Design the fixed lower half of a 12 mm linear stage; 900 a year. Datum: centre of the underside, x along the travel, z up, in mm.

- Below: two M6 screws, driven from above, at (±12.5, 0); 3.175 dowels at ±20.3 on x or y, since stages stack crosswise.
- Two hard rails, 44 long, stand on z 5.8, backs at y ±10.8, M2.5 threads at (±12.7, ±12.7).
- The carriage's end plates hang down to z 6.4; their inner faces come in as far as x ±18.3.
- Ball cages have tabs 5 x 1.6 at (±12, ±17.65), reaching down to z 3.8. They must stop after 5.2 either way.
- Spring posts, 2 x 10, at (20.7, ±7.85), tops at z 11.65. Springs of 5.3 diameter pull each with 27 N at z 10.4, toward −x. The hooking tool dips to z 5 near x −24.
- A drive clamp on the end at x 30.5: M2.5 at y ±6.7, z 2.9; 100 N, and 5.4 N m from a knock on the drive.
- A lock plate on the side at y −30.5: M3 at x 0 and ±15.2, z 3.1.

Rails, posts and clamp all need true positions from one another, so I mill them into one block of 6061-T6 and anodise it black.

A 5.8 mm flange carries the rails. Between them a pad, 36.6 x 21.6 mm, rises to z 7.3: its sides are the rails' shoulders, and it stays 0.45 mm under the springs. The M6 screws pass through the pad, with their heads seated at z 5.8. The rail screws come from below and are sunk 2.9 mm, so the underside sits flat.

Four slots, 2 mm wide and 16.2 long, take the cage tabs. Their ends are the stops, and their floors at z 3.5 clear the tabs by 0.3 mm. The post holes are 4.15 mm deep, which sets the posts' height when they are pressed home.

Two ball-nosed scoops, 0.9 mm deep, give the hooking tool its room. Dowel holes on both axes let the base sit either way round. Three M6 threads and a second row of M3 threads complete it.

The part in FreeCAD (millimetres):

```python
"""Stage base."""

import math
import FreeCAD as App
import Part
from FreeCAD import Vector

PITCH = {2: 0.4, 2.5: 0.45, 3: 0.5, 6: 1.0}
CLEAR = {2: 2.2, 2.5: 2.9, 3: 3.4, 6: 6.6}
CBORE = {2: 4.0, 2.5: 4.8, 6: 10.5}
BREAK = 0.3  # broken edges
SIDE = 61.0
HALF = SIDE / 2
GRID = 25.0  # metric optical table, M6
G = GRID / 2
DOWEL_AT = 20.3
DOWEL_HOLE, DOWEL_DEEP = 3.2, 3.3  # a slip fit, depth
SIDE_PITCH = 15.2
SIDE_X = (-SIDE_PITCH, 0, SIDE_PITCH)
SIDE_DEEP = 4.7
ACROSS = [(0, -G), (0, G)]
ALONG = [(-G, 0), (G, 0)]
DOWELS_ALONG = [(-DOWEL_AT, 0), (DOWEL_AT, 0)]
DOWELS_ACROSS = [(0, -DOWEL_AT), (0, DOWEL_AT)]
BALL_Y = 17.65
CAGE_T = 1.6
TAB_X = 12.0
TAB_W = 5.0
CAGE_FREE = 5.2
TAB_SLOT_W, TAB_SLOT_LOW = 2.0, 3.5
TAB_SLOT_L = TAB_W + 2 * CAGE_FREE - math.sqrt(TAB_SLOT_W ** 2 - CAGE_T ** 2)  # between the centres of its ends
TAB_SLOTS = [(x, y) for x in (-TAB_X, TAB_X) for y in (-BALL_Y, BALL_Y)]
FLANGE = 5.8
BASE_SIDE_Z = 3.1
PAD_L, PAD_W, PAD_TOP = 36.6, 21.6, 7.3  # raised centre, the inner rails' shoulder
INNER_SCREW = 12.7
INNER_SCREWS = [(x, y) for x in (-INNER_SCREW, INNER_SCREW) for y in (-INNER_SCREW, INNER_SCREW)]
INNER_SINK = 2.9
BASE_TAPPED = [(0, 0), *ACROSS]
FOOT_Y, FOOT_Z, FOOT_DEEP = 6.7, 2.9, 6.0
SPRING_Y, SPRING_Z = 7.85, 10.4
ANCHOR_D = 2.0
POST_L = 10.0
POST_X = 20.7
POST_NECK_L = 0.9
POST_HEAD = 0.8
POST_TOP = SPRING_Z + POST_NECK_L / 2 + POST_HEAD
POST_DEEP = FLANGE + POST_L - POST_TOP
SCOOP_D, SCOOP_LOW, SCOOP_FROM, SCOOP_TO = 6.0, 4.9, -25.5, -22.0  # room for the hooking tool


def drill(body, mouths, outward, d, depth):
    """Holes of one size, from their mouths on a face that looks outward."""
    inward = Vector(*outward) * -1
    return body.cut([Part.makeCylinder(d / 2, depth, Vector(*mouth), inward) for mouth in mouths])


def at_height(spots, z):
    return [(x, y, z) for x, y in spots]


def tap_room(d):
    """The drill runs this far past the end of a blind thread."""
    return 1.6 * PITCH[d]


def blind_thread(body, mouths, outward, d, depth):
    body = drill(body, mouths, outward, d, depth)
    return drill(body, mouths, outward, d - PITCH[d], depth + tap_room(d))


def scoop():
    """The room of a ball-nosed cut along the travel."""
    r = SCOOP_D / 2
    k = r * math.sqrt(0.5)
    start, end = Vector(SCOOP_FROM - r, 0, 0), Vector(SCOOP_TO + r, 0, 0)
    a, b = Vector(SCOOP_FROM, r, 0), Vector(SCOOP_TO, r, 0)
    profile = Part.Wire([
        Part.Arc(start, Vector(SCOOP_FROM - k, k, 0), a).toShape(),
        Part.LineSegment(a, b).toShape(),
        Part.Arc(b, Vector(SCOOP_TO + k, k, 0), end).toShape(),
        Part.LineSegment(end, start).toShape(),
    ])
    return Part.Face(profile).revolve(Vector(0, 0, 0), Vector(1, 0, 0), 360)


def tab_slot(x, y):
    r = TAB_SLOT_W / 2
    x0, x1 = x - TAB_SLOT_L / 2, x + TAB_SLOT_L / 2
    z = TAB_SLOT_LOW
    a, b = Vector(x0, y - r, z), Vector(x1, y - r, z)
    c, d = Vector(x1, y + r, z), Vector(x0, y + r, z)
    profile = Part.Wire([
        Part.LineSegment(a, b).toShape(),
        Part.Arc(b, Vector(x1 + r, y, z), c).toShape(),
        Part.LineSegment(c, d).toShape(),
        Part.Arc(d, Vector(x0 - r, y, z), a).toShape(),
    ])
    return Part.Face(profile).extrude(Vector(0, 0, FLANGE))


room = scoop()
base = Part.makeBox(SIDE, SIDE, FLANGE, Vector(-HALF, -HALF, 0))
base = base.makeChamfer(BREAK, [e for e in base.Edges if e.CenterOfMass.z < 0.001])
pad = Part.makeBox(PAD_L, PAD_W, PAD_TOP, Vector(-PAD_L / 2, -PAD_W / 2, 0))
base = base.fuse(pad).removeSplitter()
base = base.cut([room.translated(Vector(0, y, SCOOP_LOW + SCOOP_D / 2)) for y in (-SPRING_Y, SPRING_Y)])
base = drill(base, at_height(ALONG, PAD_TOP), (0, 0, 1), CLEAR[6], PAD_TOP)
base = drill(base, at_height(ALONG, PAD_TOP), (0, 0, 1), CBORE[6], PAD_TOP - FLANGE)
base = drill(base, at_height(BASE_TAPPED, 0), (0, 0, -1), 6, PAD_TOP)
base = drill(base, at_height(DOWELS_ALONG + DOWELS_ACROSS, 0), (0, 0, -1), DOWEL_HOLE, DOWEL_DEEP)
base = drill(base, at_height(INNER_SCREWS, 0), (0, 0, -1), CLEAR[2.5], FLANGE)
base = drill(base, at_height(INNER_SCREWS, 0), (0, 0, -1), CBORE[2.5], INNER_SINK)
base = drill(base, [(POST_X, y, FLANGE) for y in (-SPRING_Y, SPRING_Y)], (0, 0, 1), ANCHOR_D, POST_DEEP)
base = base.cut([tab_slot(x, y) for x, y in TAB_SLOTS])  # stops of the cages
for way in (-1, 1):
    base = blind_thread(base, [(x, way * HALF, BASE_SIDE_Z) for x in SIDE_X], (0, way, 0), 3, SIDE_DEEP + PITCH[3])
base = blind_thread(base, [(HALF, y, FOOT_Z) for y in (-FOOT_Y, FOOT_Y)], (1, 0, 0), 2.5, FOOT_DEEP)

result = base.removeSplitter()
Part.show(result)
```
